This is the far half of a hedge trimmer's outer shell. Measure from the tilt pivot on the seam, forward toward the blades. A 10 mm steel axle reaches 30 mm in; a hub 22.5 mm deep swings on it, from 22.5 degrees up to 90 down. Its sprung 5 mm ball, 16.5 mm below the axle at 0 degrees, must click every 22.5.

An 8 mm steel sleeve, 25 mm forward and 29 up, reaches 21 mm in; a lever 8 mm deep turns on it. Sleeve and axle each bring 500 N. Inside are an upright 42 mm motor, 73 mm forward, and a gearbox 69 mm across, 130 forward and 40 to 69 below. Air must enter the motor's lower face and leave at its side. The hub's arm, 44 mm thick, points back at 0 degrees and stops against the shell at both ends of its swing. The lever leaves through the front of the neck; two 9.5 mm springs, 114 and 125 mm forward, press it down and bear on the shell 40.5 mm up. The gearbox's nose, 30 mm wide, leaves at the front. A grille fills the 35 x 25 mm window beside the motor, and a 45 mm cap with two snap hooks covers the axle's end. The near half has a 2 mm seam lip, 1.25 mm inside the outline. It works outdoors; 100,000 a year.

At this volume the shell is injection moulded. I choose PC-ABS for toughness and part the mould on the seam plane, so bosses, ribs and wells all draw sideways. Walls are 2.5 mm and most ribs 1.3 to 1.5 mm thick at their inner edge.

The sleeve's seat is 9 mm long and lies at its outer end, near the side wall: 500 / (8 x 9) is about 7 MPa on average, though the edge will see much more. The axle's seat is 7.2 mm long, with a recess outside for its screw and washer. Six shallow dimples round the pivot give the ball its clicks.

Ribs follow the gearbox's outline and hold it. A rib round the can below the side window makes the air pass through the motor, and another steadies the can higher up. Five tapping screws and a longer one through the sleeve enter from this side, with their heads in wells. A rebate takes the near half's lip.

The part in build123d (millimetres):

```python
"""Far housing.

The tilt pivot lies at x = 198, y = 0, z = 76; the blades lie toward -x, and z points up.
The half is built at y < 0, as a near half, and mirrored to y > 0 at the end.
"""

from functools import cache
from math import cos, radians, sin, tan
from build123d import *

WALL = 2.5
LOW = (Align.CENTER, Align.CENTER, Align.MIN)
WASHER_D = 15
PINION, FIRST_WHEEL = (0.8, 13, 0.3), (0.8, 42, -0.3)  # module, teeth, shift
SECOND_PINION, OUTPUT_WHEEL = (1, 14, 0.3), (1, 56, -0.3)
AXLE_X = 68
IDLER_X = AXLE_X + OUTPUT_WHEEL[0] * (OUTPUT_WHEEL[1] + SECOND_PINION[1]) / 2
MOTOR_X = IDLER_X + PINION[0] * (FIRST_WHEEL[1] + PINION[1]) / 2
SEAT_PLAY, TURN_PLAY = 0.03, 0.1  # in a moulded seat that an axle is pushed into; in a moulded hole that turns or slips on
MOTOR_Z = 38.5
MOTOR_D = 42
MOTOR_L = 60
COVER_Z = 7
CASE_ROOF = 31.5
BAY_ROOF = 36
CASE_R = 34.5
CASE_MOTOR_R = 23
CASE_NOSE_X = -3
CASE_NOSE_W = 30
CASE_EDGE_R = 3.2
BOSS_D = 8.5
PILOT_D = 3.3
SCREW_HOLE = 4.4
SCREW_HEAD_D = 8.2
NOSE_X, NOSE_R, BASE_R, BLEND_R = 2, 3.5, 10, 3
BASE_PLAN = [(-8, 12.5), (100, 41), (186, 25)]
BASE_SIDE = [(-20, 0, 0), (175.5, 0, 28), (175.5, 47, 12), (70, 47, 1500), (-20, 42, 0)]
CREASE_X, CREASE_Z, CREASE_W, CREASE_DEPTH = (10, 165), 27, 1.2, 0.6
GRIP_PLAN = [(35, 0), (36.5, 35.5), (67, 40), (70, 24.5)]
GRIP_FLANK = [GRIP_PLAN[-1], (135, 32), (220, 21)]
GRIP_SIDE = [(25, 96, 0), (145, 96, 250), (240, 68, 0), (210, 111, 20), (131, 123, 700), (25, 119.5, 0)]
GRIP_CORNER_R, GRIP_R, CROWN = 6, 4.5, 3
FACET, FACET_Z, FACET_DEPTH = [(66, 60), (103, 7), (260, 32), (260, 60)], 125, 2.2
SPINE_PLAN, SPINE_R, SPINE_Z = [(62, 0), (62.5, 16.8), (170, 21)], 9, (30, 109)
BRIDGE_PLAN, BRIDGE_SIDE = [(150, 0), (150, 18), (200, 18)], [(155, 52, 0), (190, 72, 0), (190, 100, 0), (155, 100, 0)]
TOWER_X, TOWER_HALF, TOWER_R = 121, 30.5, 60
VENT_Z, VENT_L, VENT_H, VENT_LEAN, VENT_R = 64, 35, 25, 4, 1.5
INLETS, INLET_START, INLET_STEP, INLET_W, INLET_HALF = 8, -85, 10, 2.2, 18  # round the heel of the hull
BAFFLE_X, BAFFLE_Z, STEADY_L, STEADY_Z, CAN_PLAY = (63, 170), 46.5, 26, 81, 0.2
PIVOT_X, PIVOT_Z, DRUM_R, DRUM_HALF, DRUM_EDGE_R = 198, 76, 30, 36, 5.5
CAP_D = 45
CAP_RECESS = 1.2
HOOK_R = 14
HOOK_W = 5
SHELL_SCREWS = [(47.5, 108.5), (85, 62), (157, 16), (155, 59), (53, 38.5)]
CRADLE_RIBS = [(9, 6, 46), (31.3, 6, 46), (AXLE_X, 27, 46), (102, 12, 46), (138, 10, 34)]  # x, where it starts in y, height
SHELF_X, SHELF_Z, SHELF_Y = (9, 144), 27, 12  # the rib that holds the gearbox lengthwise
REACH = 42  # just outside the widest place
RIB_T, LIP_H, SCREW_FLOOR, PILOT_L = 1.4, 2, 3, 36
TILT_UP, TILT_DOWN, TILT_STEP = 22.5, 90, 22.5
TILTS = [TILT_STEP * k - TILT_UP for k in range(round((TILT_UP + TILT_DOWN) / TILT_STEP) + 1)]
HUB_HALF = 22.5
PIVOT_D = 10
PIVOT_L = 60
PIVOT_PLAY = 0.3
LOCK_R = 25
BALL_D = 5
BALL_R = 16.5
BALL_ANGLE = 270
DIMPLE = 0.8
BALL_Y = HUB_HALF + PIVOT_PLAY + DIMPLE - BALL_D / 2
TRAP_X, TRAP_Y, TRAP_Z, TRAP_SLIT, TRAP_DEPTH = 152, 10, 91.5, 2.05, 6
LEVER_X = PIVOT_X - LOCK_R
LEVER_Z = 105
LEVER_HALF = 8
EYE_R = 7
EYE_SLEEVE_D = 8
EYE_SEAT_L = 9
EYE_REACH = (19, 21)  # of the sleeve into the near and the far half: it takes the lock's load out toward their side walls
PADDLE_Z = (76, 80)
NECK_SLOT = [(60.5, 73.5), (67, 73.5), (67, 100), (60.5, 100)]
SPRING_X = [73, 84]
SPRING_TOP = 116.5
SPRING_D = 9.5
ARM_ROOT_R = 22


def polar(radius, angle):
    return radius * cos(angle), radius * sin(angle)


def motor_bay(inset):
    with BuildSketch() as sketch:
        with Locations(((IDLER_X + MOTOR_X) / 2, 0)):
            SlotCenterToCenter(MOTOR_X - IDLER_X, 2 * (CASE_MOTOR_R - inset))
    return sketch.sketch


def gear_bay(inset):
    with BuildSketch() as sketch:
        with Locations((CASE_NOSE_X + inset, 0)):
            Rectangle(AXLE_X, CASE_NOSE_W - 2 * inset, align=(Align.MIN, Align.CENTER))
        with Locations((AXLE_X, 0)):
            Circle(CASE_R - inset)
    return sketch.sketch


@cache
def gear_case(inset):
    """Gearbox and cover as one body, `inset` under their outside."""
    with BuildPart() as part:
        for plan, roof in ((gear_bay(inset), CASE_ROOF), (motor_bay(inset), BAY_ROOF)):
            with BuildPart() as bay:
                with BuildSketch(Plane.XY.offset(COVER_Z)):
                    add(plan)
                extrude(amount=roof - inset - COVER_Z, taper=1)
                fillet(bay.edges().group_by(Axis.Z)[-1].filter_by(lambda e: e.center().X > NOSE_X), CASE_EDGE_R - inset)
    return part.part


def post(places, d, start, end, draft=0.5, mode=Mode.ADD, plane=Plane.XY):
    """Round bosses or holes in the piece being built, `d` across at `start`, narrowing toward `end`."""
    length = abs(end - start)
    with Locations(plane.offset(start)), Locations(*places):
        if draft:
            Cone(d / 2, d / 2 - length * tan(radians(draft)), length, rotation=(0 if end > start else 180, 0, 0), align=LOW, mode=mode)
        else:
            Cylinder(d / 2, length, rotation=(0 if end > start else 180, 0, 0), align=LOW, mode=mode)


def bore(places, d, start, end, draft=0, plane=Plane.XY):
    post(places, d, start, end, draft, Mode.SUBTRACT, plane)


def round_corners(sketch, corners):
    for x, y, radius in corners:
        if radius:
            fillet(sketch.vertices().filter_by(lambda v: abs(v.X - x) + abs(abs(v.Y) - y) < 0.01), radius)


def plan_view(corners, arc=(), radii=()):
    """A plan that is the same on both sides: straight through `corners`, then along `arc`."""
    end = (arc or corners)[-1]
    with BuildSketch() as sketch:
        with BuildLine():
            Polyline(*corners)
            if arc:
                ThreePointArc(*arc)
            Line(end, (end[0] + 0.5, 0))
            mirror(about=Plane.XZ)
        make_face()
        round_corners(sketch, [(*corner, radius) for corner, radius in zip(corners[1:], radii)])
    return sketch.sketch


def pad(plan, side, draft, edge_r, inset):
    """The near half of a body that has this plan and side view, with its rims rounded."""
    with BuildSketch() as side_view:
        Polygon(*[corner[:2] for corner in side], align=None)
        round_corners(side_view, side)
        offset(amount=-inset, kind=Kind.INTERSECTION)
    with BuildPart() as across:
        extrude(side_view.sketch, REACH, taper=draft)
    with BuildPart() as part:
        with BuildSketch(Plane.XY.offset(-1)):
            add(plan)
            offset(amount=-inset, kind=Kind.INTERSECTION)
        extrude(amount=FACET_Z)
        add(across.part, rotation=(90, 0, 0), mode=Mode.INTERSECT)
        if edge_r:
            fillet((part.edges() - part.edges().filter_by(Axis.Z)).filter_by(lambda e: e.center().Y < -0.1), edge_r - inset)
    return part.part


def base_body(inset):
    """The hull round the gearbox."""
    with BuildPart() as part:
        add(pad(plan_view([(BASE_PLAN[0][0], 0), BASE_PLAN[0]], BASE_PLAN), BASE_SIDE, 1.5, BASE_R, inset))
        split(bisect_by=Plane((NOSE_X + inset, 0, 0), z_dir=(1, 0.02, 0)))
        fillet(part.faces().sort_by(Axis.X)[0].edges().filter_by(lambda e: e.center().Y < -0.1), NOSE_R - inset)
    return part.part


def grip_body(inset):
    """The T-shaped top, with a sunk facet along its flank."""
    grip = pad(plan_view(GRIP_PLAN, GRIP_FLANK, [GRIP_CORNER_R] * 3), GRIP_SIDE, CROWN, GRIP_R, inset)
    with BuildPart() as facet:
        with BuildSketch(Plane.XY.offset(FACET_Z - 2 * inset)):
            Polygon(*[(x, -y) for x, y in FACET[::-1]], align=None)
        extrude(amount=-15 + inset, taper=30)
        add(grip.moved(Location((0, -0.3, -FACET_DEPTH))), mode=Mode.SUBTRACT)
    return grip - facet.part


def column_body(inset):
    """The spine between hull and top, which swells round the motor."""
    with BuildPart() as part:
        with BuildSketch(Plane.XY.offset(SPINE_Z[0])) as plan:
            with Locations((TOWER_X, TOWER_R - TOWER_HALF)):
                Circle(TOWER_R)
            split(bisect_by=Plane.XZ.offset(SPINE_PLAN[1][1]))
            add(plan_view(SPINE_PLAN))
            fillet(plan.vertices().filter_by(lambda v: v.Y < -1), SPINE_R)
            offset(amount=-inset, kind=Kind.INTERSECTION)
        extrude(amount=SPINE_Z[1] - SPINE_Z[0])
        split(bisect_by=Plane.XZ)
    return part.part


def drum_body(inset):
    with BuildPart() as part:
        post([(PIVOT_X, PIVOT_Z)], 2 * (DRUM_R - inset), 0, DRUM_HALF - inset * (1 + CAP_RECESS / WALL), 1.5, plane=Plane.XZ)
        fillet(part.edges().sort_by(Axis.Y)[0], DRUM_EDGE_R - inset)
    return part.part


def blended(first, second, radius):
    with BuildPart() as part:
        add([first, second])
        if radius:
            fillet(new_edges(first, second, combined=part.part).filter_by(lambda e: e.center().Y < -0.1), radius)
    return part.part


@cache
def skin(inset):
    """The near half of the head as a solid, `inset` under its outside."""
    radius = 0 if inset else BLEND_R
    with BuildPart() as part:
        add(blended(base_body(inset), column_body(inset), radius))
        add(blended(grip_body(inset), drum_body(inset), radius))
        add(pad(plan_view(BRIDGE_PLAN), BRIDGE_SIDE, 1.5, 0, inset))
    return part.part


@cache
def openings():
    """Where the gearbox's nose, the lever, the cooling air and the swinging arm pass through the wall; the slot's ends stop the arm."""
    heel_x, _, heel_r = BASE_SIDE[1]
    with BuildPart() as part:
        with BuildSketch(Plane.XZ), Locations((heel_x - heel_r, heel_r)), PolarLocations(heel_r - WALL / 2, INLETS, INLET_START, INLETS * INLET_STEP):
            Rectangle(3 * WALL, INLET_W)
        extrude(amount=INLET_HALF, taper=0.5, both=True)
        with BuildSketch(Plane.XZ):
            Polygon(*NECK_SLOT, align=None)
        extrude(amount=LEVER_HALF + PIVOT_PLAY, taper=0.5, both=True)
        with BuildSketch(Plane.XZ), Locations((NOSE_X, (COVER_Z + CASE_ROOF) / 2)):
            Rectangle(12, CASE_ROOF - COVER_Z + 0.7)
        extrude(amount=CASE_NOSE_W / 2 + 0.1, taper=1, both=True)
        with BuildSketch(Plane.XZ), Locations((PIVOT_X, PIVOT_Z)):
            Polygon((0, 0), *[polar(3 * DRUM_R, radians(a)) for a in (-TILT_DOWN, -TILT_DOWN / 2, TILT_UP)], align=None)
        extrude(amount=HUB_HALF + PIVOT_PLAY, both=True)
        for angle in (-TILT_UP, TILT_DOWN):
            with Locations(Location((PIVOT_X, 0, PIVOT_Z), (0, 90 + angle, 0))):
                Cylinder(ARM_ROOT_R - 0.1, 3 * DRUM_R, align=LOW)
    return part.part


def vent_outline(grow):
    with BuildSketch(Plane.XZ) as sketch:
        with Locations((TOWER_X, VENT_Z)):
            Polygon(*[((u * VENT_L + v * VENT_LEAN) / 2, v * VENT_H / 2) for u, v in ((-1, -1), (1, -1), (1, 1), (-1, 1))], align=None)
        fillet(sketch.vertices(), VENT_R)
        offset(amount=grow)
    return sketch.sketch


def screw_places(far):
    """Each housing screw, and how far from the seam its bosses part; the last passes through the steel sleeve that the lever turns on."""
    return [*[(p, 0) for p in SHELL_SCREWS], ((LEVER_X, LEVER_Z), EYE_REACH[far])]


def seam_face(inset):
    return skin(inset).faces().sort_by(Axis.Y)[-1]


def ribs(places, width, height, end):
    """Ribs from outside a half in to `end`."""
    with BuildPart() as part:
        with BuildSketch(Plane.XZ.offset(REACH)), Locations(*places):
            Rectangle(width + 0.6, height + 0.6)
        extrude(amount=end - REACH, taper=0.5)
    return part.part


def fittings(far):
    """Bosses, ribs and rings inside a half. All."""
    across, pivot, eye = {"plane": Plane.XZ}, [(PIVOT_X, PIVOT_Z)], [(LEVER_X, LEVER_Z)]
    cheek, shoulder, well_floor = HUB_HALF + PIVOT_PLAY, LEVER_HALF + PIVOT_PLAY, PIVOT_L / 2 - WALL
    with BuildPart() as part:
        post(pivot, PIVOT_D + 2 * WALL + 0.4, DRUM_HALF, cheek, **across)
        post(pivot, WASHER_D + 2 * WALL + 1, DRUM_HALF, well_floor, **across)
        with BuildSketch(Plane.XZ.offset(DRUM_HALF)), Locations(*pivot), PolarLocations(0, 2, 45, 180):
            Rectangle(2 * DRUM_R, RIB_T + 0.2)
        extrude(amount=well_floor - DRUM_HALF, taper=0.5)
        if far:  # the ball's track
            with BuildSketch(Plane.XZ.offset(DRUM_HALF)), Locations(*pivot):
                Circle(BALL_R + WALL / 2)
                Circle(BALL_R - WALL / 2, mode=Mode.SUBTRACT)
            extrude(amount=cheek - DRUM_HALF, taper=0.5)
            with Locations(*[(PIVOT_X + x, -BALL_Y + TURN_PLAY / 2, PIVOT_Z + z) for x, z in (polar(BALL_R, radians(BALL_ANGLE - a)) for a in TILTS)]):
                Sphere((BALL_D + TURN_PLAY) / 2, mode=Mode.SUBTRACT)
        for x, start, height in CRADLE_RIBS:
            add(ribs([(x, height / 2)], RIB_T, height, start))
        add(ribs([(sum(SHELF_X) / 2, SHELF_Z)], SHELF_X[1] - SHELF_X[0], RIB_T, SHELF_Y))
        add(gear_case(0), mode=Mode.SUBTRACT)
        add(ribs([(sum(BAFFLE_X) / 2, BAFFLE_Z)], BAFFLE_X[1] - BAFFLE_X[0], RIB_T, 0))  # parts inlets from grilles, so the air must pass through the motor
        add(ribs([(MOTOR_X, STEADY_Z)], STEADY_L, RIB_T, 0))  # steadies the can's upper end
        bore([(MOTOR_X, 0)], MOTOR_D + CAN_PLAY, MOTOR_Z, MOTOR_Z + MOTOR_L)
        add(ribs([(x + side * SPRING_D / 3, SPRING_TOP + 1) for x in SPRING_X for side in (-1, 1)], RIB_T, 9, 0))  # cradles for the lever's springs
        bore([(x, 0) for x in SPRING_X], SPRING_D + 0.6, SPRING_TOP, PADDLE_Z[1])
        add(ribs([(LEVER_X, LEVER_Z + EYE_R)], WALL, 2 * EYE_R, shoulder))  # ties the lever's boss to roof and wall
        if not far:  # a tie to the hull's roof, and a slit that grips both wires
            add(ribs([(SHELL_SCREWS[-1][0], SHELL_SCREWS[-1][1] + 4.5)], 6, 4, 0))
            add(ribs([(TRAP_X, TRAP_Z)], RIB_T, TRAP_SLIT + 2 * WALL, TRAP_Y))
            with Locations((TRAP_X, -TRAP_Y, TRAP_Z)):
                Box(2 * WALL, 2 * TRAP_DEPTH, TRAP_SLIT, mode=Mode.SUBTRACT)
        post(eye, 2 * EYE_R + 1, REACH, shoulder, 1, **across)
        post(SHELL_SCREWS, (SCREW_HEAD_D + 4 if far else BOSS_D) + 0.4, REACH, 0, **across)
        for place, end in screw_places(far):
            bore([place], SCREW_HOLE if far else PILOT_D + 0.1, end, end + PILOT_L, 0.5, **across)
        bore(eye, EYE_SLEEVE_D + SEAT_PLAY, shoulder, EYE_REACH[far], **across)
        bore(eye, EYE_SLEEVE_D + PIVOT_PLAY, shoulder, EYE_REACH[far] - EYE_SEAT_L, 1, **across)  # the seat's lead-in
        bore(pivot, PIVOT_D + SEAT_PLAY, cheek, DRUM_HALF, **across)
        add(skin(WALL / 2), mode=Mode.INTERSECT)
    return part.part


@cache
def wells(far):
    """The cap's recess and the screws' wells, sunk from the outside."""
    with BuildPart() as part:
        post([(PIVOT_X, PIVOT_Z)], CAP_D + 0.4, DRUM_HALF + 1, DRUM_HALF - CAP_RECESS, plane=Plane.XZ)
        post([(PIVOT_X, PIVOT_Z)], WASHER_D + 1, DRUM_HALF, PIVOT_L / 2, 1, plane=Plane.XZ)
        if far:
            for place, end in screw_places(far):
                post([place], SCREW_HEAD_D + 0.6, REACH, end + SCREW_FLOOR, plane=Plane.XZ)
    return part.part


def crease():
    """The fine line along the hull's flank."""
    with BuildPart() as part:
        with Locations((sum(CREASE_X) / 2, 0, CREASE_Z)):
            Box(CREASE_X[1] - CREASE_X[0], 2 * REACH, CREASE_W)
        add(base_body(CREASE_DEPTH), mode=Mode.SUBTRACT)
    return part.part


far = True

with BuildPart() as part:
    add(skin(0))
    add([skin(WALL), crease()], mode=Mode.SUBTRACT)
    if not far:  # lip along the seam
        extrude(seam_face(WALL / 2) - seam_face(WALL), LIP_H, (0, 1, 0))
    add(openings(), mode=Mode.SUBTRACT)
    add(fittings(far))
    if far:  # and its rebate
        extrude(seam_face(WALL / 2 - 0.1) - seam_face(WALL + 0.1), LIP_H + 0.2, (0, -1, 0), mode=Mode.SUBTRACT)
    add(wells(far), mode=Mode.SUBTRACT)
    with BuildSketch(Plane.XZ.offset(DRUM_HALF)), Locations((PIVOT_X, PIVOT_Z)):  # windows for the cap's hooks
        Circle(HOOK_R)
        Circle(HOOK_R - 2, mode=Mode.SUBTRACT)
        Rectangle(2 * DRUM_R, HOOK_W + 0.6, mode=Mode.INTERSECT)
    extrude(amount=-2 * WALL, mode=Mode.SUBTRACT)
    extrude(vent_outline(0).moved(Location((0, -MOTOR_D / 2, 0))), REACH, (0, -1, 0), mode=Mode.SUBTRACT)

result = part.part.mirror(Plane.XZ) if far else part.part
```
